- Covers a robot's chassis tub and carries lift, hood and electrics. Datum: centre of its top, x rearward; mm.
- Tub lips below, y ±150 to ±182: M6 at x −385, −130, 130, 400, y ±167.
- Lift plate on top, x 40 to 500, y ±280: M6 at x 57, 483, y ±263. It shares the tub's rear four.
- Hood, x −500 to −98: M5 from below at x −460, −300, −135, y ±266.
- M4 units, reached only from above: x −378/−222, y −120.5/140.5; x −348/−182, y −238/−190; x −318/−192, y 193/235; x −308/−228, y −161/−145; x −446, y ±247.
- Chain bracket: M5 at x −21, y 236/256.
- Cables: 40 mm grommets at x −150, y 70 and −118.
- Tyres reach to 50 below the top.
- Load: 580 N rear, 300 N front. Damp.
- 20 a year.

The deck overhangs the tub's lips by almost 100 mm on each side, and the hood and the lift plate's corners stand on that overhang. A flat sheet would droop there, so all four edges are folded down by 28 mm. That still leaves 22 mm over the tyres.

It is one piece of 2.66 mm S235, 1,000 x 560 mm, laser cut, folded and powder coated.

The rear M6 holes let screws pass from the tub's lips straight into the lift plate, so the sheet is only clamped between them. The lift's four corner screws have no lip below, so their holes are 8.7 mm, for pressed-in nuts. Units on top can't be reached from inside the closed tub; their 4 and 5 mm holes take pressed-in studs, and the nuts go on from above.

The model, in FreeCAD:

```python
"""Deck. Here z counts from the ground, so the deck's top lies at z = 380."""

import FreeCAD as App
import Part
from FreeCAD import Vector
from math import pi, sin

BODY_T = 2.66
CLEAR = {2: 2.4, 2.5: 2.9, 3: 3.4, 4: 4.5, 5: 5.5, 6: 6.6, 8: 9, 10: 11}
DECK_X, DECK_Y, DECK_Z, DECK_SKIRT = 500, 280, 380, 28  # half length, half width, top
TUB_BOLT_Y = 167
DECK_BOLTS = [(x, s * TUB_BOLT_Y) for x in (-385, -130) for s in (-1, 1)]
THROUGH_BOLTS = [(x, s * TUB_BOLT_Y) for x in (130, 400) for s in (-1, 1)]
DECK_PORT, BATTERY_PORT, PORT_D = (-150, 70), (-150, -118), 40
EAR = 16
HOOD_BOLT_Y = DECK_Y - 14
HOOD_BOLTS = [(x, s * HOOD_BOLT_Y) for x in (-460, -300, -135) for s in (-1, 1)]
CONTROLLER = (245, 180, 56)
CONTROLLER_AT = (-300, 10)
COMPUTER, COMPUTER_AT = (150, 72, 110), (-265, -214)
LIFT_DRIVER, LIFT_DRIVER_AT = (110, 66, 36), (-255, 214)
TRANSMITTER, TRANSMITTER_AT = (64, 40, 22), (-268, -153)  # one of the M4 units: its size, and its middle on the deck
DIN_X = -446
DIN_BOLTS = (-247, 247)
CORNER_BOLTS = [(x, s * (DECK_Y - 17)) for x in (57, 483) for s in (-1, 1)]
CHAIN = (22, 42)
CHAIN_PITCH = 30
CHAIN_BOW = 6
CHAIN_R = CHAIN_PITCH / 2 / sin(pi / CHAIN_BOW / 2)
CHAIN_X = (4 - CHAIN_R, 4 + CHAIN_R)
CHAIN_Y = 246
CHAIN_FOOT = ((-21, 21), (-10, 10))  # span and screws across


def square_of(pitch, across=None):
    return [(a * pitch / 2, b * (across or pitch) / 2) for a in (-1, 1) for b in (-1, 1)]


def drill(points, d):
    """Cutters for holes down through the deck's sheet."""
    return [Part.makeCylinder(d / 2, BODY_T + 2, Vector(x, y, DECK_Z - BODY_T - 1)) for x, y in points]


CLINCH = {4: (5.4, 7.9, 2), 5: (6.4, 8.7, 2), 6: (8.7, 11, 4)}  # shank, body, height


def ear_holes(box):
    return square_of(box[0] + EAR, box[1] - 24)


def shifted(points, x, y, swap=False):
    return [(x + (b if swap else a), y + (a if swap else b)) for a, b in points]


CHAIN_BOLT_X = 22  # from a chain bracket's back to the screws of its foot
CHAIN_FOOT_BOLTS = [(CHAIN_X[0] + CHAIN[0] / 2 + CHAIN_BOLT_X, CHAIN_Y + y) for y in CHAIN_FOOT[1]]
UNIT_BOLTS = [*shifted(ear_holes(CONTROLLER), *CONTROLLER_AT, swap=True), *shifted(ear_holes(COMPUTER), *COMPUTER_AT),
              *shifted(ear_holes(LIFT_DRIVER), *LIFT_DRIVER_AT), *shifted(ear_holes(TRANSMITTER), *TRANSMITTER_AT)]
DECK_STUDS = {4: UNIT_BOLTS + [(DIN_X, y) for y in DIN_BOLTS], 5: CHAIN_FOOT_BOLTS}


def rounded_bar(length, half, bottom, top, r):
    """A bar along x with its two long top edges rounded."""
    bar = Part.makeBox(length, 2 * half, top - bottom, Vector(-length / 2, -half, bottom))
    edges = [e for e in bar.Edges if e.CenterOfMass.z > top - 0.01 and abs(e.CenterOfMass.x) < 0.01]
    return bar.makeFillet(r, edges)


def channel(length, half, z, skirt, t):
    """Sheet along x with its top at z and both sides bent down, with an inside radius of one thickness."""
    outer = rounded_bar(length, half, z - skirt, z, 2 * t)
    inner = rounded_bar(length, half - t, z - skirt, z - t, t)
    return outer.cut(inner)


def tray(half_x, half_y, z, skirt, t):
    """Sheet with its outer face at z and four walls that hang down, open at the corners."""
    sides = channel(2 * half_x - 4 * t, half_y, z, skirt, t)
    ends = channel(2 * half_y - 4 * t, half_x, z, skirt, t).rotated(Vector(0, 0, 0), Vector(0, 0, 1), 90)
    return sides.fuse(ends).removeSplitter()


deck = tray(DECK_X, DECK_Y, DECK_Z, DECK_SKIRT, BODY_T)
holes = drill(DECK_BOLTS + THROUGH_BOLTS, CLEAR[6])
holes += drill(HOOD_BOLTS, CLEAR[5])
holes += drill(CORNER_BOLTS, CLINCH[6][0])
holes += drill([DECK_PORT, BATTERY_PORT], PORT_D)
for m, points in DECK_STUDS.items():
    holes += drill(points, m)

result = deck.cut(holes)
Part.show(result)
```
